The rear left arm of a small quadcopter is a trough, open below, with three motor leads in it. Design what closes it and also stands on the ground. Datum, in mm: the arm's hinge axis, with z = 0 at the arm's underside and x toward the motor.

The trough is 8 wide inside, from y = −4 to −12, and steps toward the hinge at its root. It ends in a round cup, 16.8 inside, centred on the motor axis at (85, −8). Screw bosses, 3.6 across, end at z = 2.4 at (8.4, −8.6) and (62, −8); they take 1.4 mm screws with heads 2.7 wide and 1.2 high. Two more bosses in the cup end at z = 1.0, 6.4 from the motor axis at ±60° from x. Motor screw heads reach down to z = 1.4.

The ground is at z = −9. A hard landing on this corner gives 17 N. One per craft, 200,000 a year.

Lid and foot are one ABS moulding, which saves a piece and its screws. The lid is a 1.0 mm strip, 7.7 mm wide, ending in a 16.5 mm disc. Both leave about 0.15 mm at the edges, so the cover drops in flush with the arm's underside and stays under the motor screws.

The foot is a hollow cone, 5 mm across at the ground and about 9 at the disc, with a 1.2 mm wall. Hollow, it cools evenly, and its 12° flare releases easily from the mould. Near the ground its section is about 16 mm², so 17 N gives about 1 MPa. The disc rests on the two cup bosses just outside the foot's bore, so a landing hardly bends it.

At each screw a pad rises to the boss at z = 2.4. The head sits in a well from below and does not stand out.

CAD program (build123d, mm):

```python
"""Wire cover A."""

import math
from functools import cache
from build123d import *

WALL = 1.2
THIN = 1.0                      # lids and ribs
SMALL_CLEAR = 1.7
ARM_LENGTH = 85
ARM_OFFSET = 8
ARM_WIDTH = 10
ARM_WALL = 1.0
FLOOR_Z = 7.5
ARM_GAP = 0.3                   # between an arm and each shell
REAR_Z = FLOOR_Z + WALL + ARM_GAP
ARM_IN, ARM_OUT = ARM_OFFSET - ARM_WIDTH / 2, ARM_OFFSET + ARM_WIDTH / 2
NECK_IN, NECK_OUT = [(3, -2.5), (12.5, ARM_IN)], [(-3.4, 4.7), (7.2, ARM_OUT)]
GUSSET = [(26, ARM_IN + 0.8), (13, 4.6), (7.5, 3.3), (4.5, 2.2)]      # inner face of the neck's thickened wall
LID_SCREWS = [(8.4, 8.6), (62, ARM_OFFSET)]
LID_SEAT, FOOT_H = 1.4, REAR_Z
CUP_D = 18.8


def outline(corners, inset=0.0, plane=Plane.XY, eased=False):
    """A closed wire through corners (x, y, radius), moved inward by inset. eased: each radius is the length of a soft blend instead."""
    if sum(a[0] * b[1] - a[1] * b[0] for a, b in zip(corners, [*corners[1:], corners[0]])) < 0:
        corners = corners[::-1]
    given, count, moved, edges = [Vector(c[0], c[1]) for c in corners], len(corners), [], []
    for i, p in enumerate(given):
        u, v = (p - given[i - 1]).normalized(), (given[(i + 1) % count] - p).normalized()
        half = math.atan2(u.cross(v).Z, u.dot(v)) / 2
        r = corners[i][2] if len(corners[i]) > 2 else 0
        back = r - inset * math.tan(half) if eased else (r - math.copysign(1, half) * inset) * abs(math.tan(half))
        moved.append((p + Vector(-u.Y - v.Y, u.X + v.X).normalized() * (inset / math.cos(half)), u, v, max(back, 0.15 if eased else 0.1 * abs(math.tan(half))) if r else 0))
    ends = []
    for i, (p, u, v, back) in enumerate(moved):
        fit = [min(1, 0.9 * (q - p).length / (back + other)) if back else 1 for q, _, _, other in (moved[i - 1], moved[(i + 1) % count])]
        ends.append((p - u * back * (fit[0] if eased else 1), p, p + v * back * (fit[1] if eased else 1), u, back))
    for i, (a, p, b, u, back) in enumerate(ends):
        if back:
            edges.append(Edge.make_bezier(a, p, b) if eased else Edge.make_tangent_arc(a, u, b))
        edges.append(Edge.make_line(b, ends[(i + 1) % count][0]))
    return plane.from_local_coords(Wire(edges))


def prism(corners, z0, z1, draft=0.0, inset=0.0):
    """The outline at z0, narrowing toward z1 by the draft; a negative draft widens it."""
    first = outline(corners, inset, Plane.XY.offset(z0))
    if not draft:
        return Solid.extrude(Face(first), (0, 0, z1 - z0))
    return Solid.make_loft([first, outline(corners, inset + abs(z1 - z0) * math.tan(math.radians(draft)), Plane.XY.offset(z1))], ruled=True)


def peg(at, d, z0, z1, draft=0.0):
    """A round of diameter d at z0, narrowing toward z1 by the draft."""
    plane, h = Plane((*at[:2], z0), x_dir=(1, 0, 0), z_dir=(0, 0, z1 - z0)), abs(z1 - z0)
    return Solid.make_cone(d / 2, d / 2 - h * math.tan(math.radians(draft)), h, plane) if draft else Solid.make_cylinder(d / 2, h, plane)


def arm_plan():
    return [NECK_IN[0], (*NECK_IN[1], 3), (ARM_LENGTH - 6, ARM_IN), (ARM_LENGTH - 6, ARM_OUT), (*NECK_OUT[1], 9), NECK_OUT[0]]


def foot_form(inset):
    return peg((ARM_LENGTH + 1.5, ARM_OFFSET), 5 - 2 * inset, inset - FOOT_H, THIN - 0.2 + inset, -12)


@cache
def cover_strip():
    """What closes the channel and the cup, drawn for an arm of the opposite hand, at positive y; the last step mirrors it."""
    joint = LID_SEAT + THIN
    with BuildPart() as lid:
        add([prism(arm_plan(), 0, THIN, 0, ARM_WALL + 0.15), peg((ARM_LENGTH, ARM_OFFSET), CUP_D - 2 * THIN - 0.3, 0, THIN)])
        add(prism([(-8, -8), (GUSSET[0][0], -8), *[(x, y + 0.2) for x, y in GUSSET[:-1]], (4.5, 3.5), (4.5, 16), (-8, 16)], -1, 2), mode=Mode.SUBTRACT)
        add([peg(at, 5, joint, 0.5) for at in LID_SCREWS])
        add([hole for at in LID_SCREWS for hole in (peg(at, 3.1, LID_SEAT, -1), peg(at, SMALL_CLEAR, 0, joint + 1))], mode=Mode.SUBTRACT)
    return lid.part


def make_wire_cover_b():
    with BuildPart() as lid:
        add([cover_strip(), foot_form(0)])
        add(foot_form(THIN), mode=Mode.SUBTRACT)
    return lid.part


with BuildPart() as lid:
    add(make_wire_cover_b())
    mirror(about=Plane.XZ, mode=Mode.REPLACE)

result = lid.part
```
